On each side of a delivery robot, two plastic covers meet in a seam right beside the drive wheel. A luggage trolley may push that seam inward. This part keeps it off the turning tyre.

In mm, from the floor under the robot's middle, x outward, y along the robot:
- Tyre: 165 diameter, outer face at x 197, axle at y 0, z 82.5.
- Covers: inner face at x 206 at the seam (y 0), drawing in evenly to x 204.6 at y ±132.
- Two chassis plates, underside at z 96, begin at y 110 and -110. M4 screws come down through them at x 168, y ±122.
- A speaker's M3 screw ends level with one plate's underside, and may stand slightly proud, at x 184, y 123 from the middle, on the front side.
- Push: 100 N at the middle.
- It should fit either side of the robot; 8,000 a year.

There are only 9 mm between tyre and cover, so the guard has to be a thin strip: 3 mm galvanised steel, laser cut, standing from x 201 to 204. That leaves 4 mm to the tyre, and to the cover 2 at the seam and 0.6 at the guard's ends.

It spans from chassis plate to chassis plate. At each end a 20 mm wide tab is bent inward and lies under the plate, with a clinch nut, so the screw is driven from above and no one reaches beneath for a nut.

Between the tabs the strip runs from z 46 to 72. Taken as a simple beam over 224 mm, 100 N bends it by about 1.9 mm (I = 26 x 3³ / 12 = 58 mm⁴). The tabs give a little too, but the gap to the tyre is 4.

Each tab also has a 4.5 mm hole for the speaker screw's tip. Only one is used on each side, but with both the guard can be turned round for the other wheel.

The part in FreeCAD (millimetres):

```python
"""Wheel guard. Spans from ledge to ledge outside a tyre, and keeps the shells' seam off it. Drawn as the right one."""

import math
import FreeCAD as App
import Part
from FreeCAD import Vector

SIDES = (-1, 1)
UP = Vector(0, 0, 1)
GRILLE_Y = -154
THICK = 3
CLEAR = {3: 3.4, 4: 4.5, 5: 5.5, 6: 6.6}  # ISO 273 medium
CLINCH_HOLE = {3: 4.2, 4: 5.4, 5: 6.4}
LEDGE_Z = 96
LEDGE_TOP = LEDGE_Z + THICK
GUARD_X, GUARD_HALF_L, GUARD_ZS, GUARD_TAB_W, GUARD_SCREW_X = 201, 132, (46, 72), 20, 168
SPEAKER_X, SPEAKER_PITCH = 184, 62

GUARD_SCREWS = [Vector(GUARD_SCREW_X, e * (GUARD_HALF_L - GUARD_TAB_W / 2), LEDGE_TOP) for e in SIDES]
# The guard also fits the left side, turned half round, so it has the speaker's hole at both ends
SPEAKER_SCREWS = [Vector(SPEAKER_X, e * (GRILLE_Y + SPEAKER_PITCH / 2), LEDGE_TOP + 3) for e in SIDES]


def holes(screws, d, depth=12):
    """A hole under each screw of a pattern."""
    return [Part.makeCylinder(d / 2, depth, at, -UP) for at in screws]


def flange(y, width, top, leg, t):
    """A bend and its leg on the web's top edge: it leaves upward and turns toward the left."""
    x = GUARD_X - t  # the bend's axis

    def rim(r, turn):
        a = math.radians(turn)
        return Vector(x + r * math.cos(a), y, top + r * math.sin(a))

    end = Vector(-leg, 0, 0)
    inner = Part.Arc(rim(t, 0), rim(t, 45), rim(t, 90)).toShape()
    outer = Part.Arc(rim(2 * t, 0), rim(2 * t, 45), rim(2 * t, 90)).toShape()
    tab = [rim(t, 90), rim(t, 90) + end, rim(2 * t, 90) + end, rim(2 * t, 90)]
    lines = [Part.makeLine(p, q) for p, q in zip(tab, tab[1:])]
    root = Part.makeLine(rim(2 * t, 0), rim(t, 0))
    section = Part.Face(Part.Wire([inner] + lines + [outer, root]))
    return section.extrude(Vector(0, width, 0))


(z0, z1), top, y = GUARD_ZS, LEDGE_Z - 2 * THICK, GUARD_HALF_L - GUARD_TAB_W

half = [(GUARD_HALF_L, z0), (GUARD_HALF_L, top), (y, top), (y, z1)]
outline = [Vector(GUARD_X, u, v) for u, v in half + [(-u, v) for u, v in half[::-1]]]
web = Part.Face(Part.makePolygon(outline + outline[:1])).extrude(Vector(THICK, 0, 0))
corners = [e for e in web.Edges if e.BoundBox.XLength > THICK / 2 and e.CenterOfMass.z < top - 1]
web = web.makeFillet(5, corners)

flanges = [flange(e * y, e * GUARD_TAB_W, top, GUARD_X - GUARD_SCREW_X + 5, THICK) for e in SIDES]
guard = web.multiFuse(flanges).removeSplitter()

guard = guard.cut(holes(GUARD_SCREWS, CLINCH_HOLE[4]))
guard = guard.cut(holes(SPEAKER_SCREWS, CLEAR[4]))  # room for their tips

result = guard
Part.show(result)
```
